A crossed roller bearing carries the output of a robot-joint reducer, and its outer ring is split in the plane of the rollers. Design the half on the housing side. From its seat on the housing, the split lies at 8 mm. The housing offers an 89.99 mm spigot, 3 mm high, and a face 112 mm across. Rollers of 6 × 5.8 mm run on an 80 mm circle at the split, tilted by 45°; the inner ring is 79 mm across. Sixteen M4 screws on a 103 mm circle pass through to the housing. Four more, midway between neighbours at 90° steps, come 7.5 mm down from the other half and must hold the bearing closed by itself. A 92 × 1.5 mm O-ring seals the split; a second one, in a groove in the housing's face, seals the seat. A tilting moment of 313 N m puts about 1.3 kN on the worst roller. The yearly need is 3,000.

The roller load decides the material. 1.3 kN on about 4.6 mm of contact gives 0.418 × √(283 × 210,000 / 3) = 1,860 MPa, which only a hardened race bears. The ring is forged in 100Cr6, turned and drilled. Only its race is then induction hardened, so the four M4 threads stay soft.

The race is one 45° flank, half of a 90° groove, with a relief at the apex for the grinding wheel. The 81 mm land clears the inner ring by 1 mm a side. A 90 mm recess, 3.3 mm deep, takes the 3 mm spigot, so the ring rests on its face and not on the spigot's end. Sixteen 4.5 mm holes pass the long screws. The O-ring groove in the split face is 1.15 mm deep, which squeezes the cord by 0.35 mm, and it lies inside the screw circle.

The model, in build123d:

```python
"""Rear outer ring. Lower half of the bearing's outer ring. Origin: its seat on the housing."""

import math
from build123d import *

SEAT_Z = 39.5  # the bearing sits on the housing; this height and the next count from the motor end of the reducer's input hub
SPLIT_Z = 47.5  # the outer rings meet, in the plane of the rollers
EDGE = 0.5  # chamfer at the mouth of the recess
BREAK = 0.3  # chamfer of the outer edges and of the land's lower edge
ROOT_R = 0.5  # inside corners of hardened pieces
BARREL_D = 112
SPIGOT_D, SPIGOT_H = 90, 3  # centres the bearing
RIM_PCD, RIM_THREAD, RIM_HOLE_D = 103, 4, 4.5
MAIN_SCREWS, CLOSING_SCREWS = 16, 4
MAIN_ANGLE = -7.3
CLOSING_ANGLE = MAIN_ANGLE - 180 / MAIN_SCREWS
JOINT_GROOVE = (93.5, 2, 1.15)
ROLLER_D = 6
ROLLER_PCD = 80
VEE = ROLLER_D / math.sqrt(2)  # from the roller circle to the apex of each 90 degree groove
OUTER_LAND_D = 81
RELIEF_W, RELIEF_DEPTH = 1, 0.3  # room for the grinding wheel at the apexes
REAR_T = SPLIT_Z - SEAT_Z
RECESS_H = SPIGOT_H + 0.3
MOUTH = 0.3  # countersink at the mouth of a hole, a side


def section(*corners):
    """Half section of a turned piece, from corners (diameter, z), or (diameter, z, chamfer), or (diameter, z, -radius)."""
    with BuildSketch(Plane.XZ) as sketch:
        Polygon(*[(d / 2, z) for d, z, *_ in corners], align=None)
        for d, z, *edge in corners:
            if edge:
                corner = sketch.vertices().sort_by_distance((d / 2, z, 0))[0]
                chamfer(corner, edge[0]) if edge[0] > 0 else fillet(corner, -edge[0])
    return sketch.sketch


def face_groove(groove, z):
    """Section of an O-ring groove in the face at z; it reaches its depth to both sides."""
    d, width, depth = groove
    return section((d - width, z - depth), (d + width, z - depth), (d + width, z + depth), (d - width, z + depth))


def outer_race(z, way):
    """One flank of the outer groove, from the bore to the split at z, with its half of the relief; way: the side that the ring lies on."""
    apex = ROLLER_PCD + 2 * VEE
    return [(OUTER_LAND_D, z + way * (apex - OUTER_LAND_D) / 2), (apex - RELIEF_W, z + way * RELIEF_W / 2),
            (apex + 2 * RELIEF_DEPTH, z + way * RELIEF_W / 2), (apex + 2 * RELIEF_DEPTH, z)]


with BuildPart() as ring:
    revolve(section(
        (BARREL_D, REAR_T, BREAK), (BARREL_D, 0, BREAK), (SPIGOT_D, 0, EDGE), (SPIGOT_D, RECESS_H, -ROOT_R), (OUTER_LAND_D, RECESS_H, BREAK),
        *outer_race(REAR_T, -1)), Axis.Z)
    revolve(face_groove(JOINT_GROOVE, REAR_T), Axis.Z, mode=Mode.SUBTRACT)
    with Locations((0, 0, REAR_T)):
        with PolarLocations(RIM_PCD / 2, MAIN_SCREWS, MAIN_ANGLE):
            Hole(RIM_HOLE_D / 2)
        with PolarLocations(RIM_PCD / 2, CLOSING_SCREWS, CLOSING_ANGLE):
            CounterSinkHole(RIM_THREAD / 2, RIM_THREAD / 2 + MOUTH, counter_sink_angle=90)

result = ring.part
```
